- 600 a year, for a tracked mower whose drive sprocket hangs on a pedestal at the rear of each track beam.
- Job: pass the pedestal's load into the beam.
- Below: the beam's top, 5 mm steel. It is flat for 110 mm between two bends and leads into a side wall at each. Datum: the rear end of this flat, on its middle line.
- Above: the pedestal, a steel tube of 80 × 60 mm with 4 mm wall. It stands from 7 to 87 mm ahead of the datum and 30 mm to each side.
- Load: 320 N·m, tipping the pedestal backward when the machine drives forward at full torque.
- Mud, water and shocks.

The pedestal is narrower than the beam, so its walls would stand on unsupported sheet. The moment gives 320 / 0.08 = 4 kN at the tube's front or rear edge. Half of it acts on each side, 25 mm from the bend: 50 N·m. If a 50 mm strip carries that, the beam's 5 mm top alone would see about 240 MPa, which is yield for S235.

So the foot is a 10 mm plate of S235, 110 mm wide, and reaches from bend to bend. The same strip then sees 60 MPa, and the load goes into both side walls.

It is laser-cut, flat, with 4 mm corners. It is 132 mm long at the inner edge and 97 mm at the outer, which leaves at least 10 mm for a weld in front of the tube and 7 mm behind it.

CAD program (OpenSCAD, mm):

```openscad
// Pedestal foot. Spans the beam's top from bend to bend, and takes the sprocket's moment to both flanges.
// Its origin is 5 above the datum, at half its thickness; X points forward, and the inner edge is at -Y.

$fn = 96;

SHEET = 5;
HEAVY = 10;
BEAM_W = 130;
PEDESTAL_FOOT = [132, 97];  // its length at the inner and at the outer edge, from the rear end of the beam's flat top
CORNER_R = 4;

inner = PEDESTAL_FOOT[0];
outer = PEDESTAL_FOOT[1];
half = BEAM_W / 2 - 2 * SHEET;

module foot() {
    linear_extrude(height = HEAVY, center = true)
        offset(r = CORNER_R)
            offset(delta = -CORNER_R)
                polygon([[0, -half], [inner, -half], [outer, half], [0, half]]);
}

foot();
```
